This piece joins a rocking tray to its pivot and lets the user choose and read the tilt, from 7 to 13 degrees. From the pivot's axis at the tray's centre (x right, y rear, z up), the tray rests at z 24 with 9 mm plastic bosses reaching down at x ±47, y ±42, which move outward as it warms to 60 °C, and a 5 mm sprue stub at its centre reaching down to z 17; a steel pivot yoke, 60 mm wide and reaching to y ±27, lies against the underside, with 8 mm locating holes at x -20, 0 and 20, and a clamp pin with flats 6.25 mm apart and a 9 mm neck moves on an arc of 75 mm radius about x 44, z -68, from 10.3° left to 12.2° right of vertical, where a 16 mm washer clamps it at y 68. A 75 mm link from that pin to a motor's crank of 7 mm throw, which turns about x 44, z -68, pulls at y 78 with up to 370 N, and its force swings by 190 N, 100 times a minute for days; 3,000 are needed a year, without press dies.

Fatigue where the yoke is welded on settles the thickness. The swing of 190 N acts 51 mm behind the yoke; over its 60 mm width that is 60 MPa in a 4 mm plate, but 108 MPa in 3 mm. Mild steel S235 welds well and bends to an inner radius of 4 mm.

A plate of 176 x 116 mm supports the tray, and a flange bent down from it forms the rail. Plate and rail are one piece, so no weld lies between the link's pin and the tray.

The slot is 6.5 mm wide, so the pin's flats slide but can't turn. Its ends stop the pin at 7 and 13 degrees, and a line for each degree is engraved on the rear face. At least 4.3 mm of steel remains around the slot.

The holes for the tray's bosses are slots that point outward from the centre, so the tray can grow without buckling.

The model, in OpenSCAD:

```openscad
// Carrier.

$fn = 96;

PIVOT_Z = 117;
TRAY_UNDER = 24;
CARRIER_T = 4;
CARRIER = [176, 116];
JIG_HOLES = [[-20, 0], [0, 0], [20, 0]];  // locate the yoke for welding, and clear the tray's sprue
JIG_HOLE = 8;
TRAY_SCREWS = [for (x = [-47, 47], y = [-42, 42]) [x, y]];
BOSS_SLOT = [10.4, 9.4];
MOTOR_X = 44;
MOTOR_Z = 49;
THROW = 7;
LINK_L = 75;
TILTS = [7:13];
TICK_W = 0.4;
TICK_DEEP = 0.3;
// degrees about the motor: the least and the greatest tilt
SLOT_OUT = 12.2;
SLOT_IN = -10.3;
SLOT_W = 6.5;
RAIL_Y = 64;
RAIL_X = [21, 69];
RAIL_EDGE = 8;
RAIL_ROOT = TRAY_UNDER - 2 * CARRIER_T;
RAIL_FILLET = 1.6;
TILT_WASHER = [16, 4];
PIN_NECK = [9, 2.6];

ARC_FN = 360;  // for the large arcs about the motor
eps = 0.01;

// Stands a profile up with x to the right and y up, its back at that y; it extrudes to the front.
module across(y) {
    translate([0, y, 0]) rotate([90, 0, 0]) children();
}

// A right-angle bend along x about (y, z), of inner radius t, in the quadrant given by two signs.
module bend(y, z, x0, x1, t, toward_y, toward_z) {
    translate([x0, 0, 0]) rotate([90, 0, 90])
        linear_extrude(x1 - x0)
            translate([y, z])
                intersection() {
                    difference() {
                        circle(2 * t);
                        circle(t);
                    }
                    translate([toward_y * t, toward_z * t]) square(2 * t, center = true);
                }
}

// The plate's tongue that runs into the bend, with a fillet at each side of its root.
module rail_tongue() {
    width = RAIL_X[1] - RAIL_X[0];
    edge = CARRIER[1] / 2;
    translate([RAIL_X[0], edge - 2]) square([width, RAIL_Y - CARRIER_T - edge + 2]);
    difference() {
        translate([RAIL_X[0] - RAIL_FILLET, edge - 2])
            square([width + 2 * RAIL_FILLET, 2 + RAIL_FILLET]);
        for (x = [RAIL_X[0] - RAIL_FILLET, RAIL_X[1] + RAIL_FILLET])
            translate([x, edge + RAIL_FILLET]) circle(RAIL_FILLET);
    }
}

module carrier_plate() {
    difference() {
        union() {
            offset(r = 6) square([CARRIER[0] - 12, CARRIER[1] - 12], center = true);
            rail_tongue();
        }
        for (p = TRAY_SCREWS)
            translate(p) rotate(atan2(p[1], p[0]))
                hull()
                    for (side = [-1, 1])
                        translate([side * (BOSS_SLOT[0] - BOSS_SLOT[1]) / 2, 0]) circle(d = BOSS_SLOT[1]);
        for (p = JIG_HOLES)
            translate(p) circle(d = JIG_HOLE);
    }
}

function on_rail(radius, angle) =
    [MOTOR_X + radius * sin(angle), MOTOR_Z - PIVOT_Z + radius * cos(angle)];

// A line on the rail's rear face for each degree of tilt, read at the inner edge of the tilt washer
module ticks() {
    drop = PIVOT_Z - MOTOR_Z;
    zero = atan2(MOTOR_X, drop) + asin(TILT_WASHER[0] / 2 / LINK_L);
    for (tilt = TILTS) {
        a = asin(THROW / sin(tilt) / norm([MOTOR_X, drop])) - zero;
        hull()
            for (r = [LINK_L - RAIL_EDGE + 0.8, LINK_L - SLOT_W / 2 - 0.5])
                translate(on_rail(r, a)) circle(d = TICK_W, $fn = 32);
    }
}

// The slot is an arc of the link's length about the motor, so the swing stays even at every tilt.
module rail_slot() {
    motor = on_rail(0, 0);
    past = asin(PIN_NECK[0] / 2 / LINK_L);
    offset(r = RAIL_FILLET) offset(delta = -RAIL_FILLET)
        intersection() {
            translate(motor)
                difference() {
                    circle(LINK_L + SLOT_W / 2, $fn = ARC_FN);
                    circle(LINK_L - SLOT_W / 2, $fn = ARC_FN);
                }
            polygon([motor, on_rail(2 * LINK_L, SLOT_IN - past), on_rail(2 * LINK_L, SLOT_OUT + past)]);
        }
}

module flange() {
    top = RAIL_ROOT;
    difference() {
        polygon([
            [RAIL_X[0], top], [RAIL_X[0], -12], [RAIL_X[1] - 4, -12], [RAIL_X[1], 4], [RAIL_X[1], top]
        ]);
        translate(on_rail(0, 0)) circle(LINK_L - RAIL_EDGE, $fn = ARC_FN);
    }
}

// Only the flange's two lower corners are rounded.
module rail() {
    offset(r = 3) offset(delta = -3) flange();
    intersection() {
        flange();
        translate([RAIL_X[0], 0]) square([RAIL_X[1] - RAIL_X[0], RAIL_ROOT]);
    }
}

module carrier() {
    difference() {
        union() {
            translate([0, 0, TRAY_UNDER - CARRIER_T]) linear_extrude(CARRIER_T) carrier_plate();
            bend(RAIL_Y - CARRIER_T, RAIL_ROOT, RAIL_X[0], RAIL_X[1], CARRIER_T, 1, 1);
            across(RAIL_Y + CARRIER_T)
                linear_extrude(CARRIER_T)
                    difference() {
                        rail();
                        rail_slot();
                    }
        }
        across(RAIL_Y + CARRIER_T + eps) linear_extrude(TICK_DEEP + eps) ticks();
    }
}

carrier();
```
